An outrunner motor on a spraying drone needs a rotating cap that joins its magnet ring, shaft and propeller hub.

Datum: the face under the hub, z = 0, on the rotor's axis; heights in mm.

- Magnet ring: 104 outside, 101 inside, top edge at z = −5. The air gap inside the ring is 0.5, so it must run true.
- Shaft: 13.03 seat from z = −8 to 0, with a 16 mm collar resting on z = 0.
- The upper bearing's inner ring, 12 × 17, has its face at z = −10 and must be clamped by this part. The fixed tube round it ends at the same height.
- The winding's top is at z = −6, between radii 32 and 45.
- Hub screws: four M4 at (±7, ±14).
- Thrust 197 N and torque 7.6 N m at most, up to 4,070 rpm.
- The winding needs cooling air. Dust and mist are present.
- 800 a year.

Bore, rim and bearing face must run true to one axis, so the bell is turned from 6061-T6 and then milled for air passages and threads.

The middle is a 42 mm boss, 8 mm thick, with room for the four M4 threads. It is bored 13 mm, a 0.03 mm press on the shaft. A 16 mm nose reaches 2 mm further down to clamp the bearing's inner ring while the boss stays clear of the fixed tube.

At the rim a spigot 3 mm deep centres the magnet ring with 0.05 mm of play for adhesive. Between boss and rim the top is a 2 mm web. At the boss the peak torque shears it with only 7,600 / (2π × 21.5² × 2) = 1.3 MPa.

Six vanes under the web throw air out through six vents in the rim, each 14 mm wide and 3 mm high above the magnet ring. The vanes end 1 mm above the winding. Putty between them can balance the rotor.

The part in CadQuery (millimetres):

```python
"""Bell. The rotor's cap. Its vanes throw cooling air out through the vents in the rim; putty between them balances the finished rotor to G6.3.
The face under the hub, the brief's z = 0, lies at z = 47 here."""

import cadquery as cq

BOND = 0.1                                    # usual play of a bonded seat between machined faces, on the diameter; the spigot has half of it
LEAD_IN = 0.5
STATOR_D = 96
STATOR_H = 16
STATOR_Z = 21
TUBE_TOP = STATOR_Z + STATOR_H
BELL_D = 104
RING_WALL = 1.5
RING_TOP = 42
BELL_TOP = 47
BELL_EDGE = 1.5
BELL_WEB, BELL_BOSS_D, BELL_SPIGOT, VENTS, VENT_W, VANE_W, VANE_AT = 2, 42, 3, 6, 14, 3, 15
BELL_BORE = 13
SHAFT_COLLAR_D = 16
HUB_SCREWS = [(x, y) for x in (-14, 14) for y in (-7, 7)]


def bell_profile():
    spigot, nose = BELL_D / 2 - RING_WALL - BOND / 4, SHAFT_COLLAR_D / 2
    return [(nose, TUBE_TOP), (nose, RING_TOP - BELL_SPIGOT), (spigot - LEAD_IN, RING_TOP - BELL_SPIGOT), (spigot, RING_TOP - BELL_SPIGOT + LEAD_IN), (spigot, RING_TOP),
            (BELL_D / 2, RING_TOP), (BELL_D / 2, BELL_TOP - BELL_EDGE), (BELL_D / 2 - BELL_EDGE, BELL_TOP)]


BELL_SCREWS = [(-y, x) for x, y in HUB_SCREWS]

bore = BELL_BORE / 2
depth = BELL_TOP - TUBE_TOP

body = (
    cq.Workplane("XZ")
    .polyline(bell_profile() + [(bore + LEAD_IN, BELL_TOP), (bore, BELL_TOP - LEAD_IN), (bore, TUBE_TOP)])
    .close()
    .revolve(360, (0, 0), (0, 1))
)

recess = (
    cq.Workplane("XY")
    .workplane(offset=RING_TOP)
    .circle(STATOR_D / 2 + 0.5)
    .circle(BELL_BOSS_D / 2)
    .extrude(-depth)
)

# pockets between the vanes, with rounded corners, and the vents that open them through the rim
pockets = (
    cq.Workplane("XY")
    .workplane(offset=BELL_TOP - BELL_WEB)
    .circle(STATOR_D / 2)
    .circle(BELL_BOSS_D / 2 + 0.5)
    .extrude(-depth)
    .polarArray(STATOR_D / 2, 0, 360, VENTS)
    .rect(STATOR_D - BELL_BOSS_D, VANE_W)
    .cutBlind(-depth)
    .edges("|Z")
    .fillet(5.2)
    .polarArray(STATOR_D / 2, 180 / VENTS, 360, VENTS)
    .rect(12, VENT_W)
    .extrude(-depth)
    .rotate((0, 0, 0), (0, 0, 1), VANE_AT)
)

screws = cq.Workplane("XY").pushPoints(BELL_SCREWS).circle(4 / 2).extrude(BELL_TOP)

result = body.cut(recess).cut(pockets).cut(screws)
```
